- Carries one air cylinder with its jaw out from a gripper's flat frame, and lets a setter move it in and out by at least 32 mm.
- Datum: foot of the cylinder's rear face, on its centre line; x outward, z up.
- Cylinder on top: 49 long, 58 wide. Its foot has M5 threads, 10 deep, at x 24 and 44, y ±11.5, and 3 mm dowel holes at x 34, y ±11.5.
- Frame underneath, flat; the bracket slides over it, cylinder end included.
- Four M5 screws fixed in the frame clamp the bracket from above: two rows 22 mm apart in x, at y ±11.5, heads 8.5 mm across, 2 N m each. The outer row may come up to the cylinder.
- When loosened, it may turn on these screws by about half a degree.
- Push from the jaw: 68 N towards -x at z 19.
- 80 a year.

The push bends the bracket by 68 N × 24 mm = 1.6 N m. A 40 × 10 mm bar is weakest at the rear counterbores, where it has about 390 mm³ and sees 4.2 MPa, so strength is no issue. Flat 6061 bar in that size needs only two set-ups on the mill.

The slots are 5.2 mm wide: 0.2 mm of play over 22 mm is 0.5°. They also leave each bare screw head about 12 mm² to bear on, at up to 225 MPa if the threads run slippery, so their upper lips stay unchamfered. A length of 120 mm lets the bracket slide 35.75 mm before a head meets the cylinder or a screw the slot's end.

The cylinder's screws come from below. Counterbores 5.5 mm deep hide their 5 mm heads, so they pass over the frame, and leave 4.5 mm of metal under them. The bar runs 1 mm past the cylinder to keep a 1.5 mm wall beside the front counterbores.

The model, in CadQuery:

```python
"""Side bracket; z = 0 is its underside, 10 mm below the brief's datum at the cylinder's foot."""

import cadquery as cq

M5 = (5, 0.8, 4.2, 5.5, 8.5, 5, 4)
LEAD_IN = 0.3
CYL_L = 49
MOUNT_X = (24, 44)
MOUNT_Y = 11.5
MOUNT_PIN_X = 34
PIN_D = 3
PIN_DEPTH = 6
BRACKET_W, BRACKET_T = 40, 10
BRACKET_SLOT_W = 5.2  # its upper lips have no chamfer: a bare screw head bears on 12 mm2 of them, with 225 MPa at most
SIDE_BRACKET_L = 120
BRACKET_FRONT = CYL_L + 1  # leaves a wall beside the front counterbores
BRACKET_SLOT_START = 8  # from the inner end
BRACKET_SLOT_END = 8  # under the cylinder
BRACKET_COUNTERBORE_D, BRACKET_COUNTERBORE_DEPTH = 9, 5.5  # the heads sink in and pass over the frame
SIDES = (-1, 1)


def middle(span):
    return (span[0] + span[1]) / 2


def extent(span):
    return span[1] - span[0]


length = SIDE_BRACKET_L

slot = (BRACKET_FRONT - length + BRACKET_SLOT_START, BRACKET_SLOT_END)
bracket = (
    cq.Workplane("XY")
    .moveTo(BRACKET_FRONT - length / 2, 0)
    .rect(length, BRACKET_W)
    .pushPoints([(middle(slot), side * MOUNT_Y) for side in SIDES])
    .slot2D(extent(slot) + BRACKET_SLOT_W, BRACKET_SLOT_W)
    .extrude(BRACKET_T)
)
bracket = (
    bracket.faces("<Z")
    .workplane(origin=(0, 0, 0))
    .pushPoints([(x, side * MOUNT_Y) for x in MOUNT_X for side in SIDES])
    .cboreHole(M5[3], BRACKET_COUNTERBORE_D, BRACKET_COUNTERBORE_DEPTH)  # foot pattern of the MGP12 cylinder
)
bracket = (
    bracket.faces(">Z")
    .workplane(origin=(0, 0, 0))
    .pushPoints([(MOUNT_PIN_X, side * MOUNT_Y) for side in SIDES])
    .cskHole(PIN_D, PIN_D + 2 * LEAD_IN, 90, PIN_DEPTH)
)

result = bracket
```
